- Four feet carry a bench mixer and must keep it from creeping on a smooth bench; 4,000 feet are needed a year.
- Above each foot is a 6 mm steel base plate, its underside 10 mm over the bench, with an M6 thread right through it on the foot's axis.
- A screw under the plate must stay reachable. The rim of its head comes within 24.8 mm of that axis.
- Greatest weight: 18 kg of machine and 4.5 kg of ware, 22.5 x 9.81 / 4 = 55 N a foot.
- With a light rack the machine weighs about 16 kg, or 39 N a foot. At 3,000 rpm an estimated rocking couple of 14 N m turns with the crank. Front to back the feet are 196 mm apart, which gives 14 / 0.196 / 2 = 36 N a foot; side to side they are about 346 mm apart, which gives 14 / 0.346 / 2 = 20 N. The two peak a quarter turn apart, so together they add and remove up to √(36² + 20²) = 41 N, 50 times a second.
- Room at 5 to 40 °C; surfaces are wiped with 70% ethanol.

At top speed the rocking takes up to 41 N from a foot that carries 39 N, so by weight alone each foot would lift for a moment in every turn and lose its friction. The foot is therefore a shallow suction cup, 43 mm across inside its rim and 1 mm deep. Each 0.01 MPa of suction adds 1,450 mm² x 0.01 = 14.5 N. How much the cup really holds has to be tested.

Nitrile rubber is pressed in a mould round the head of an M6 bolt. The hexagon keys the rubber, so the foot can be screwed in by hand. The head lies level with the top of the rubber, so steel seats on steel and the joint doesn't depend on squeezed rubber. A 20 mm boss leaves 4.2 mm of rubber outside the head's corners, and 5 mm lies under it.

From the boss the cup thins to a 1.5 mm edge, which can follow the bench. At 47 mm outside it stays 1.3 mm short of the nearest screw head.

CAD program (FreeCAD, mm):

```python
"""Foot. A shallow suction cup, bonded round the head of an M6 bolt; the head itself seats on the base."""

import math

import FreeCAD as App
import Part
from FreeCAD import Vector

FOOT_D = 47
FOOT_H = 10
FOOT_LIP = 1.5
FOOT_BOSS_D = 20
FOOT_BOLT_L = 10
HEADS = {"cap": {3: (5.5, 3), 4: (7, 4), 5: (8.5, 5), 6: (10, 6)}, "button": {4: (7.6, 2.2), 5: (9.5, 2.75), 6: (10.5, 3.3)},
         "pan": {3: (5.6, 2.4), 4: (8, 3.1)}, "hexagon": {6: (10, 4), 10: (16, 6.4)}}


def make_hex_bolt(length, size=6):
    """ISO 4017."""
    flats, height = HEADS["hexagon"][size]
    corner = flats / 2 / math.cos(math.pi / 6)
    points = [Vector(corner * math.cos(i * math.pi / 3), corner * math.sin(i * math.pi / 3), 0) for i in range(6)]
    head = Part.Face(Part.makePolygon(points + points[:1])).extrude(Vector(0, 0, height))
    shank = Part.makeCylinder(size / 2, length, Vector(0, 0, -length))
    return head.fuse(shank).removeSplitter()


def arc_between(start, end, radius):
    """The short arc in the XZ plane that bulges to the right of the way from start to end."""
    chord = end - start
    sagitta = radius - math.sqrt(radius ** 2 - (chord.Length / 2) ** 2)
    side = Vector(chord.z, 0, -chord.x).normalize()
    return Part.Arc(start, (start + end) * 0.5 + side * sagitta, end).toShape()


rim, boss = FOOT_D / 2, FOOT_BOSS_D / 2
lip_top = Vector(rim, 0, FOOT_LIP)
boss_base = Vector(boss + 0.5, 0, 6)
lip = Part.makePolygon([Vector(rim - 2, 0, 0), Vector(rim, 0, 0), lip_top])
dome = arc_between(lip_top, boss_base, 40)
inner = Part.makePolygon([boss_base, Vector(boss, 0, FOOT_H), Vector(0, 0, FOOT_H), Vector(0, 0, 1),
                          Vector(boss, 0, 1), Vector(rim - 2, 0, 0)])
profile = Part.Face(Part.Wire(lip.Edges + [dome] + inner.Edges))
foot = profile.revolve(Vector(0, 0, 0), Vector(0, 0, 1), 360)

bolt = make_hex_bolt(FOOT_BOLT_L)
bolt.Placement = App.Placement(Vector(0, 0, FOOT_H), App.Rotation(Vector(1, 0, 0), 180))
foot = foot.cut(bolt)

result = foot
Part.show(result)
```
